An operator in gloves sets a broom head to one of three angles by pulling up a sprung pin, which then drops into the next hole. Heights are from the underside of the lower plate. That plate is 8 mm thick, with 14.3 mm holes, under a hood with 15 mm holes, whose top is at 9.5 mm. The fixed plate above spans 15.5 to 25.5 mm, with a 14 mm hole. A guide wall at 95.5 to 98.5 mm has a 10.2 mm hole, and a lower wall at 28.5 to 31.5 mm a 21 mm one. The spring, 15 mm inside and 19 mm outside, presses down from under the guide wall. A 12 mm cross handle with an M8 thread sits at 112.5 mm. A snag loads the pin with 4.7 kN between the plates. Mud and rain; 30 a year.

One turned pin does the locking, carries the spring and limits the pull. The locking end is 13.9 mm and reaches almost through the lower plate. From the fixed plate to the middle of its grip is 11.3 mm, so 4.7 kN bends it with 53 N m, or 200 MPa. I make it of quenched and tempered 42CrMo4, which leaves a margin of about three. A bent pin could not be drawn.

A 20 mm collar, which just passes the lower wall's hole, rests on the fixed plate and sets the depth; the spring stands on it. Above, the 11.9 mm stem runs inside the spring and steps down to 9.9 mm for the guide wall. That shoulder lies 14 mm below the wall and stops the pull. The tip is then 5 mm clear of the hood.

The top has a relief groove and an M8 thread, so the handle screws down against a shoulder. Blackening keeps the fits but holds off little rust, so the pin is greased at assembly and must be kept greased.

At the brief's 112.5 mm the handle's underside would be only 8 mm above the guide wall, and gloved fingers need about 25 mm. So I make the 9.9 mm length 20 mm longer than that height asks, which puts the handle at 132.5 mm with 28 mm under it. The handle itself stays the same, but the assembly must show it 20 mm higher.

The part in CadQuery (millimetres):

```python
"""Index pin. The lower plate's underside is at z = 15.5, so heights here are 15.5 more than in the brief."""

import cadquery as cq

HOOD_Z, THRUST_T, PIVOT_PLATE_T = 25, 6, 10
PLATE_Z = HOOD_Z + THRUST_T
FLANGE_Z = PLATE_Z + PIVOT_PLATE_T
INDEX_LIFT = 14
INDEX_BOX = (40, 70, 3, 32)
INDEX_TOP = 114
HANDLE_Z = 148  # leaves 28 for gloved fingers between the guide wall and the handle
HANDLE_THREAD = 8
INDEX_SHOULDER = INDEX_TOP - INDEX_BOX[2] - INDEX_LIFT
INDEX_HOLE = 14
PIN = INDEX_HOLE - 0.1
EDGE = 0.5

# The (diameter, z) corners of the turned outside, with its edges chamfered, but not at the groove
outside = [
    (PIN - 2 * EDGE, 16), (PIN, 16 + EDGE), (PIN, FLANGE_Z),
    (20 - 2 * EDGE, FLANGE_Z), (20, FLANGE_Z + EDGE),
    (20, FLANGE_Z + 4 - EDGE), (20 - 2 * EDGE, FLANGE_Z + 4),
    (11.9, FLANGE_Z + 4), (11.9, INDEX_SHOULDER - EDGE), (11.9 - 2 * EDGE, INDEX_SHOULDER),
    (9.9, INDEX_SHOULDER), (9.9, HANDLE_Z - 6),
    (6.2, HANDLE_Z - 6), (6.2, HANDLE_Z - 3.5),
    (HANDLE_THREAD, HANDLE_Z - 3.5), (HANDLE_THREAD, HANDLE_Z + 5 - EDGE),
    (HANDLE_THREAD - 2 * EDGE, HANDLE_Z + 5),
]

result = (
    cq.Workplane("XZ")
    .polyline([(0, 16)] + [(d / 2, z) for d, z in outside] + [(0, HANDLE_Z + 5)])
    .close()
    .revolve(360, (0, 0, 0), (0, 1, 0))
)
```
